- Back cover and cooler of a floodlight on a drone. Two per craft, 240 a year.
- Datum: centre of its front face; x along the lamp (level), y up, depth rearward; mm.
- In front: a 42 x 17 lamp board, held by M2 screws at x ±17.6, y 0. It gives off up to 12 W and dims itself, to half at 85 °C.
- Round the board: a housing 66 x 26 with a 44 x 19 opening, sealed by foam. Two M3 screws at x ±28, y 0 enter the housing from behind and pull this part against stops.
- Behind: propeller tips sweep past, level, 30 from the datum face. Keep within 25.
- Air up to +55 °C, with dust and spray; no water may reach the board.

The propeller gives the only cooling air. Most of its wash goes down, inside the circle of the blade tips; what reaches the fins is the swirl off the tips, which runs level. So the fins lie level too, and the air runs along the slots.

Five fins, 46 mm long and 16 high, give ten faces of 46 × 16, about 74 cm². At 50 W/m²K that sheds 0.37 W/K, so 12 W would mean a rise of 32 K, or 87 °C in the hottest air. Part of the power leaves as light, so the real figure is lower, but some dimming at +55 °C must be expected and tested. The 50 W/m²K is assumed, and takes about 8 m/s along the slots; at half of it, 12 W would mean a rise of 65 K. So the sink's temperature must be measured in hover, with the lamp at full power, before the fins are settled.

The total depth of 19 mm leaves 11 mm to the blade tips. The 3 mm base runs on 10 mm past the fins at each end, where the M3 heads sit.

The M2 holes must not let water through. They end blind, 5.5 mm deep, in a middle fin made 3.4 mm thick for them; the other fins are 1.4. Aluminium 6061 mills cleanly, and the 4 mm slots are straight and open at both ends.

The part in CadQuery (millimetres):

```python
"""Lamp sink, drawn lying on its front face: z, "up" in this program, is the depth rearward, and y is up on the craft."""

import cadquery as cq

SIDES = (1, -1)  # right, left
ON_BASE = (True, True, False)
M3_CLEAR = 3.4
LAMP_SCREW = 28
LAMP_BOARD_SCREW = 17.6
LAMP_SINK, LAMP_SINK_BASE, LAMP_FINS, LAMP_SLOT_W, LAMP_RIB = (66, 25), 3, (46, 16), 4, 3.4  # level fins, open to the swirl from the blade tips
LAMP_THREAD, LAMP_DRILLED = 4, 5.5
FIN_T = 1.4


def both(*points):
    """Points of the right side, each followed by its twin on the left."""
    return [(side * p[0], *p[1:]) for p in points for side in SIDES]


LAMP_SLOTS = [way * ((LAMP_RIB + LAMP_SLOT_W) / 2 + k * (LAMP_SLOT_W + FIN_T)) for way in SIDES for k in (0, 1)]

base = cq.Workplane("XY").box(*LAMP_SINK, LAMP_SINK_BASE, centered=ON_BASE)
fins = cq.Workplane("XY").box(LAMP_FINS[0], LAMP_SINK[1], LAMP_SINK_BASE + LAMP_FINS[1], centered=ON_BASE)
slots = (
    cq.Workplane("XY", origin=(0, 0, LAMP_SINK_BASE))
    .pushPoints([(0, y) for y in LAMP_SLOTS])
    .rect(LAMP_FINS[0], LAMP_SLOT_W)
    .extrude(LAMP_FINS[1])
)
sink = (
    base.union(fins)
    .cut(slots)
    .copyWorkplane(cq.Workplane("XY"))
    .pushPoints(both((LAMP_SCREW, 0)))
    .circle(M3_CLEAR / 2)
    .cutBlind(LAMP_SINK_BASE)
    .copyWorkplane(cq.Workplane("XY"))
    .pushPoints(both((LAMP_BOARD_SCREW, 0)))
    .circle(2 / 2)
    .cutBlind(LAMP_THREAD)  # M2, blind, so that no water passes
    .copyWorkplane(cq.Workplane("XY"))
    .pushPoints(both((LAMP_BOARD_SCREW, 0)))
    .circle(1.6 / 2)
    .cutBlind(LAMP_DRILLED)
)

result = sink
```
